Two small input shafts in a robot's wrist each run in a pair of sealed ball bearings, 10 × 22 × 6 mm. The inner rings are clamped endwise by an M4 screw, which pulls with up to 4 kN through everything on the shaft. This part keeps the inner rings apart.

Their facing sides must stand 7.0 mm apart. Between the outer rings the housing has a 5.4 mm land and a wave washer that needs 1.6 mm to give its preload, so a wrong distance changes that preload. The shaft is 10 mm. The inner rings measure about 13.8 mm at their shoulders, and the seals begin there and must not be touched. Speed is up to 5,600 rpm. With two in each robot, we need 3,000 a year.

It is a plain ring turned from C45 bar: 13 mm outside, 10.1 mm inside and 7 mm long.

The length matters most, since it sets the wave washer's 1.6 mm, and both ends must be square so that the clamped rings don't tilt. The outside stays 0.4 mm within the inner rings' shoulders all round, clear of the seals. The bore slides over the shaft with 0.1 mm to spare, as the bearings do the centring.

That leaves an area of π/4 × (13² - 10.1²) = 53 mm². Under 4 kN it sees about 76 MPa, far below what C45 yields at, so the spacer keeps its length. Chamfers of up to 0.2 mm keep burrs off the ring faces.

The part in CadQuery (millimetres):

```python
"""Bearing spacer."""

import cadquery as cq

INPUT_COLLAR = 13
BEARING_GAP = 7

result = (
    cq.Workplane("XY")
    .circle(INPUT_COLLAR / 2)
    .circle(10.1 / 2)
    .extrude(BEARING_GAP)
    .faces("<Z or >Z")
    .edges()
    .chamfer(0.2)
)
```
